A drone's battery slides in from behind and must find its power plug although rails and case scatter by some tenths of a millimetre. This part carries the plug, an XT60 of 15.6 x 8.2 x 16 mm with 4.5 mm solder cups behind it, under a flat plate. From the centre of the plug's mouth, the plate's face lies 6 mm above, and two 4 mm shoulder screws come down from it 15 mm to either side and 13.3 mm behind, each in a silicone grommet made for a 6.5 mm hole in a 3 mm panel, with 1.5 mm flanges. The 3.6 mm leads are soldered on beforehand, standing upright on the cups, and rise through a window in the plate. The battery pushes the plug backward as it goes in and pulls it forward as it is drawn, and 150 are needed a year.

The plug has to float, so the cradle hangs on the two grommets alone. Its ears are 3 mm thick with 6.5 mm holes, and the silicone between hole and shoulder lets it shift every way and return.

It is a trough, open above, because the plug comes with its leads on and cannot be threaded through. The plug is laid in with 0.1 mm a side and bonded. Behind it the trough narrows to 13.4 mm and its floor rises. That step takes the push of the battery, so the bond does not have to. The pull, when the battery is drawn, hangs on the bond alone, since the trough is open in front: even 100 N on more than 350 mm² of glue is under 0.3 MPa, which epoxy bears on roughened nylon. The narrower end gives the solder cups their room and leaves the leads free to rise from them. Only 0.5 mm is left behind the cups, so a lead soldered in straight from behind would not fit.

Walls of 1.2 mm are enough for so short a box. A pocket with steps and ears in one small piece suits printing in a bed of PA12 powder, which holds up the overhanging ears, and needs no tool.

The part in FreeCAD (millimetres):

```python
"""Plug cradle. The plug is laid in from above with its leads on, and bonded.

The origin is the aircraft's: the centre of the plug's mouth lies at (0, -66.7, 113.5) and faces +y, z points up, and the plate's face is at z = 119.5.
"""

import FreeCAD as App
import Part
from FreeCAD import Vector

ARM_Z = 132  # a height in the aircraft, from which that of the plate's face, BELLY_Z, is reckoned
TUBE = 20
FLOOR_T = 2.5
FLOOR_Z = ARM_Z - TUBE / 2
BELLY_Z = FLOOR_Z - FLOOR_T
WALL = 1.2
PLAY = 0.5
XT60 = (15.6, 8.2)
XT60_NOSE = (13.4, 6)
XT60_CUP = (4.2, 4.5)
XT60_PLUG_L = 16
MATE_Y = -66.5
PLUG_Z = 113.5
PLUG_FACE = MATE_Y - 0.2
PLUG_Y, PLUG_EAR, PLUG_EAR_T, FLOAT_HOLE, FLOAT_H = -80, 15, 3, 6.5, 6  # the plug's cradle floats on two grommets


def both(half):
    """A left half of an outline or pattern, with its mirror image."""
    return [*half, *[(-x, y) for x, y in reversed(half)]]


PLUG_BOLTS = both([(PLUG_EAR, PLUG_Y)])


def slot(length, width, y, z):
    """The outline of a slot along x, its length taken between the centres of its ends."""
    x, r = length / 2, width / 2
    return Part.Wire([
        Part.LineSegment(Vector(-x, y - r, z), Vector(x, y - r, z)).toShape(),
        Part.Arc(Vector(x, y - r, z), Vector(x + r, y, z), Vector(x, y + r, z)).toShape(),
        Part.LineSegment(Vector(x, y + r, z), Vector(-x, y + r, z)).toShape(),
        Part.Arc(Vector(-x, y + r, z), Vector(-x - r, y, z), Vector(-x, y - r, z)).toShape(),
    ])


back, top = PLUG_FACE - XT60_PLUG_L, BELLY_Z - (FLOAT_H - PLUG_EAR_T) / 2

width = XT60[0] + 0.2 + 2 * WALL
length = XT60_PLUG_L + XT60_CUP[1] + PLAY + WALL
height = top - PLUG_Z + XT60[1] / 2 + 0.1 + WALL
cradle = Part.makeBox(width, length, height, Vector(-width / 2, PLUG_FACE - length, top - height))

ears = Part.Face(slot(2 * PLUG_EAR, FLOAT_HOLE + 4, PLUG_Y, top - PLUG_EAR_T)).extrude(Vector(0, 0, PLUG_EAR_T))
for x, y in PLUG_BOLTS:
    ears = ears.cut(Part.makeCylinder(FLOAT_HOLE / 2, PLUG_EAR_T + 2, Vector(x, y, top - PLUG_EAR_T - 1)))
cradle = cradle.fuse(ears).removeSplitter()

pocket = Part.makeBox(XT60[0] + 0.2, XT60_PLUG_L, TUBE, Vector(-(XT60[0] + 0.2) / 2, back, PLUG_Z - XT60[1] / 2 - 0.1))
cradle = cradle.cut(pocket)
cups = Part.makeBox(XT60_NOSE[0], XT60_CUP[1] + PLAY, TUBE, Vector(-XT60_NOSE[0] / 2, back - XT60_CUP[1] - PLAY, PLUG_Z - XT60_NOSE[1] / 2))  # room for the cups
cradle = cradle.cut(cups)

result = cradle.removeSplitter()
Part.show(result)
```
